- Front end of a hydraulic cylinder: guides and seals the rod, and passes oil to two accumulators.
- Datum along the axis: the rear pivot pin.
- Barrel: thread M100 x 2 starting at 426 mm; Ø94 spigot with an O-ring, ending at 462 mm.
- Rod: Ø40, seal 40 x 48 x 5.
- Two accumulator elbows, on opposite sides at 500 mm: flat feet 57 mm square, 58 mm off the axis, an 8 to 10 mm oil way in the middle, four M8 each at ±18 along and ±19 across.
- Rubber bellows over the rod: clips on Ø100, 16 mm wide.
- Oil: 195 bar, both ways with each stroke.
- Yearly need: 400.

Oil presses on the head out to the Ø94 seal. That is 19.5 x π x (47² - 20²) = 111 kN, all taken by the M100 thread, so I give it 16 mm of length and a body of Ø128 round it.

The body is turned from ductile iron, which also makes a good running surface for the rod. Everything except the elbows' faces is round about one axis. Two flats are then milled 58 mm off the axis and drilled.

Inside, a Ø70 gallery runs from the barrel's end to 512 mm. Both Ø10 ports open into it, so neither accumulator is fed through a narrow gap round the rod. The M8 holes stop short of the gallery and cannot leak.

In front of the gallery the rod runs in a close bore, with the seal's groove about halfway along it. A Ø100 collar, 16 mm long, takes the bellows.

CAD program (build123d, mm):

```python
"""Cylinder head."""

import math
from collections import namedtuple
from build123d import *

PITCH = {3: 0.5, 4: 0.7, 5: 0.8, 6: 1, 8: 1.25, 10: 1.5, 12: 1.75, 16: 2, 24: 3}
TAP_DRILL = {3: 2.5, 4: 3.3, 5: 4.2, 6: 5, 8: 6.8, 10: 8.5, 12: 10.2, 16: 14}
BARREL = (88, 462)
BARREL_RADIUS = 50
HEAD, HEAD_RADIUS, HEAD_FLAT, PORT_AT = (426, 544), 64, 58, 500
ROD_RADIUS = 20
SIDE = Rot(90, 0, 0)


def outline(*corners):
    """A face in XY from corners (x, y) or (x, y, radius)."""
    clockwise = sum(a[0] * b[1] - a[1] * b[0] for a, b in zip(corners, corners[1:] + corners[:1])) < 0
    face = Face(Wire.make_polygon([c[:2] for c in corners][::-1 if clockwise else 1]))
    for x, y, radius in (c for c in corners if len(c) == 3):
        face = face.fillet_2d(radius, [face.vertices().sort_by_distance((x, y, 0))[0]])
    return face


def eased(before, corner, after):
    """Two chamfers in place of a corner's radius."""
    tip = Vector(corner[:2])
    ways = [(Vector(other[:2]) - tip).normalized() for other in (before, after)]
    half = math.radians(ways[0].get_angle(ways[1])) / 2
    first, last = (tip + way * corner[2] / math.tan(half) for way in ways)
    middle = tip + (ways[0] + ways[1]).normalized() * corner[2] * (1 / math.sin(half) - 1)
    return [(point.X, point.Y) for point in (first, middle, last)]


def spin(corners, frame=Location(), mode=Mode.ADD, arc=360):
    """Revolves corners (r, z) about the frame's z; small radii on large rings are chamfered"""
    points = []
    for before, corner, after in zip(corners[-1:] + corners[:-1], corners, corners[1:] + corners[:1]):
        points += eased(before, corner, after) if len(corner) == 3 and corner[2] < corner[0] / 12 else [corner]
    revolve(frame * SIDE * outline(*points), Axis(frame.position, Plane(frame).z_dir), arc, mode=mode)


Holes = namedtuple("Holes", "places drill depth thread length pitch reamed", defaults=(0, 0, 0, False))  # a place's -z points into the work


def tapped(places, size, length, pitch=None, depth=None):
    drill = size - pitch if pitch else TAP_DRILL[size]
    pitch = pitch or PITCH[size]
    return Holes(places, drill, depth or length + 2 * pitch, size, length, pitch)


def drill(*groups):
    for holes in groups:
        steps = [(holes.thread / 2, 0), (holes.thread / 2, -holes.length), (holes.drill / 2, -holes.length)] if holes.thread else [(holes.drill / 2, 0)]
        bit = Solid.revolve(SIDE * outline((0, 1), (steps[0][0], 1), *steps[1:], (holes.drill / 2, -holes.depth), (0, -holes.depth - 0.3 * holes.drill)), 360, Axis.Z)
        add([place * bit for place in holes.places], mode=Mode.SUBTRACT)


Turned = namedtuple("Turned", "outside inside threads", defaults=((),))  # threads: (male, diameter, pitch, from z, to z)


def make_turned(shape, *holes):
    inside = list(shape.inside) or [(0, shape.outside[0][1]), (0, shape.outside[-1][1])]
    with BuildPart() as part:
        spin(list(shape.outside) + inside[::-1])
        drill(*holes)
    return part.part


def grooved(radius, bottom, start, width):
    return [(radius, start), (bottom, start), (bottom, start + width), (radius, start + width)]


SPIGOT, SOCKET_END = 47, BARREL[1] - 14
GALLERY, COLLAR = (35, PORT_AT + 12), (50, HEAD[1] + 16)
ROD_SEAL = (ROD_RADIUS + 4, HEAD[1] - 8, 6)
CYLINDER_HEAD = Turned([(HEAD_RADIUS - 5, HEAD[0]), (HEAD_RADIUS, HEAD[0] + 8), (HEAD_RADIUS, HEAD[1] - 1), (HEAD_RADIUS - 1, HEAD[1]), (COLLAR[0], HEAD[1]), (COLLAR[0], COLLAR[1] - 1), (COLLAR[0] - 1, COLLAR[1])],
                       [(BARREL_RADIUS, HEAD[0]), *grooved(BARREL_RADIUS, BARREL_RADIUS + 0.5, SOCKET_END - 6, 6)[:3], (SPIGOT + 1, SOCKET_END), (SPIGOT, SOCKET_END + 2), (SPIGOT, BARREL[1]), (GALLERY[0], BARREL[1]), GALLERY,
                        (ROD_RADIUS + 0.04, GALLERY[1]), *grooved(ROD_RADIUS + 0.04, *ROD_SEAL), (ROD_RADIUS + 0.04, COLLAR[1] - 1), (ROD_RADIUS + 1, COLLAR[1])],
                       [(False, 2 * BARREL_RADIUS, 2, HEAD[0], SOCKET_END - 6)])
BLOCK_SCREWS = [Pos(x, y) for x in (-18, 18) for y in (-19, 19)]
BLOCK_SEATS = [Pos(0, 0, PORT_AT) * Rot(0, 0, turn) * Plane((0, HEAD_FLAT, 0), x_dir=(0, 0, 1), z_dir=(0, 1, 0)).location for turn in (0, 180)]  # x along the cylinder, z outward
HEAD_FLAT_FROM = PORT_AT - 34
HEAD_HOLES = [tapped([seat * place for seat in BLOCK_SEATS for place in BLOCK_SCREWS], 8, 16), Holes(BLOCK_SEATS, 10, 24)]

with BuildPart() as head:
    add(make_turned(CYLINDER_HEAD, *HEAD_HOLES))
    with Locations(*(seat * Pos(HEAD_FLAT_FROM - PORT_AT, 0) for seat in BLOCK_SEATS)):
        Box(100, 80, 10, align=(Align.MIN, Align.CENTER, Align.MIN), mode=Mode.SUBTRACT)

result = head.part
```
